Both sides of a robot's forearm need closing, one over a belt drive and one over cables. Each robot takes two covers, 1,000 a year in all.

Put the origin on the wrist's bend axis in the rim plane, x toward the tool, z outward. The rim has a round front end of radius 49, straight edges at y = ±49 back to x = -166, then arcs of radius 100 that draw in to x = -226. The casting runs on level to x = -230.4, then falls away at 36°.

M3 threads lie in the rim plane at (-186, ±37), (-80, ±39) and (-30, ±39). On one side two 36 mm pulleys at x = 0 and x = -129 stand 12.7 mm high; on the other, cables reach 12.8 mm. The forearm rolls inside a 200 mm opening, and its axis is 62 mm below the rim plane. Screw heads must be hidden under bought 4 mm flush caps. Expect knocks and frequent wiping.

The rim and its threads are symmetrical about x, so a single part can serve both sides if it clears both the pulleys and the cables. That halves the tooling, and at 1,000 a year an ABS moulding is the plain choice.

The cover is 17 mm high with a 2.5 mm wall. That leaves 14.5 mm inside, nearly 2 mm over the tallest contents. A 4 mm chamfer round the outer face trims the corners, so the rolling forearm stays within a radius of 91 mm out of the 100 allowed. The back end slants down at 36° to carry on the casting's slope.

Six tubes stand on the threaded posts and take the screws' force. Their wells are 6.5 mm wide and 6 mm deep, for the button head and the cap. M3 × 16 screws reach 5 mm into the metal. The sides have 1.5° of draft, the tubes 0.7°.

The part in build123d (millimetres):

```python
"""Forearm cover."""

import math
from build123d import *

X, Y, Z = Vector(1, 0, 0), Vector(0, 1, 0), Vector(0, 0, 1)
UPWARD = (Align.CENTER, Align.CENTER, Align.MIN)
SMALL_SHELL = 2.5
SHELL_DRAFT = 1.5
BLANK_DEEP = 4
CLEAR = {3: 3.4, 4: 4.5, 5: 5.5, 6: 6.6, 8: 9, 10: 11, 12: 13.5}
BUTTON_HEAD = {3: (5.7, 1.65, 2), 4: (7.6, 2.2, 2.5), 6: (10.5, 3.3, 4)}  # ISO 7380: head, height, key


def polar(radius, degrees):
    return radius * math.cos(math.radians(degrees)), radius * math.sin(math.radians(degrees))


def facing(point, out, x_dir=None):
    """The plane through a point that looks along out."""
    return Plane(origin=point, x_dir=x_dir or (Y if abs(out.X) > 0.5 else X), z_dir=out)


FORK_R = 49
FORK_COVER = 17
FORK_CHAMFER = 4
FORK_TAIL, FORK_TAIL_R, FORK_BACK = -166, 100, -240  # where the sides begin to sweep in, their radius, and an end that only the casting uses; the cover's is COVER_END
FACET_START, FACET_ANGLE, COVER_END = -207, 36, -226
FORK_COVER_SPOTS = [(x, s * z) for x, z in ((-186, 37), (-80, 39), (-30, 39)) for s in (1, -1)]


def turned(profile):
    """A solid of revolution about z, from (radius, z) corners; a third number rounds its corner."""
    with BuildPart() as part:
        with BuildSketch(Plane.XZ) as section:
            with BuildLine():
                Polyline(*[corner[:2] for corner in profile], close=True)
            make_face()
            for r, z, radius in (corner for corner in profile if len(corner) > 2):
                fillet(section.vertices().sort_by_distance((r, z))[0], radius)
        revolve(axis=Axis.Z)
    return part.part


def slab(point, out, mode=Mode.SUBTRACT):
    """Faces off all that lies beyond a plane."""
    with Locations(facing(point, out)):
        Box(1500, 1500, 300, align=UPWARD, mode=mode)


def tapered(outline, height, taper):
    """An outline on z = 0, drawn up with draft."""
    solid = Solid.extrude_taper(outline.face(), Z * height, taper)
    return solid if solid.center().Z > 0 else solid.mirror(Plane.XY)


def fork_outline(grow=0, back=FORK_BACK):
    """The oblong side view of the fork and its covers."""
    r = FORK_R + grow
    end = FORK_R - FORK_TAIL_R + math.sqrt((FORK_TAIL_R + grow) ** 2 - (FORK_TAIL - back) ** 2)
    with BuildSketch() as sketch:
        with BuildLine():
            for side in (1, -1):
                Line((0, side * r), (FORK_TAIL, side * r))
                TangentArc((FORK_TAIL, side * r), (back, side * end), tangent=(-1, 0))
            Line((back, end), (back, -end))
            ThreePointArc((0, -r), (r, 0), (0, r))
        make_face()
        fillet(sketch.vertices().group_by(Axis.X)[0], 12 + grow)
    return sketch.sketch


BOSS_SLOPE = math.tan(math.radians(0.7))


def screw_well(thread):
    """Radius at the floor and depth of the well that takes a screw's head and its cap."""
    head, height, _ = BUTTON_HEAD[thread]
    return head / 2 + 0.4, height + 0.3 + BLANK_DEEP


def screw_boss(spot, bottom, top, thread, inner):
    """A tube from the link up to the shell, with the head's well; inner is the room that it stands in."""
    r, (well, deep) = CLEAR[thread] / 2, screw_well(thread)
    seat = top - deep
    with Locations((*spot, 0)):
        add(turned([(0, bottom), (r + 2.5, bottom), (r + 2.5 + (seat - 3 - bottom) * BOSS_SLOPE, seat - 3), (well + 1.8, seat - 1.5), (well + 1.9, inner + 0.5), (0, inner + 0.5)]))
        add(turned([(0, bottom - 1), (r + (seat - bottom + 1) * BOSS_SLOPE, bottom - 1), (r, seat), (well, seat), (well + (deep + 1) * BOSS_SLOPE, top + 1), (0, top + 1)]), mode=Mode.SUBTRACT)


def fork_cover_body(inset):
    with BuildPart() as part:
        add(tapered(fork_outline(-inset, COVER_END + inset), FORK_COVER - inset, SHELL_DRAFT))
        chamfer(part.faces().sort_by(Axis.Z)[-1].edges(), FORK_CHAMFER - 0.6 * inset)
        lean, rise = polar(1, 90 + FACET_ANGLE)
        slab(Vector(FACET_START - lean * inset, 0, FORK_COVER - rise * inset), Vector(lean, 0, rise))
    return part.part


with BuildPart() as part:
    add(fork_cover_body(0))
    add(fork_cover_body(SMALL_SHELL), mode=Mode.SUBTRACT)
    for spot in FORK_COVER_SPOTS:
        screw_boss(spot, 0, FORK_COVER, 3, FORK_COVER - SMALL_SHELL)

result = part.part
```
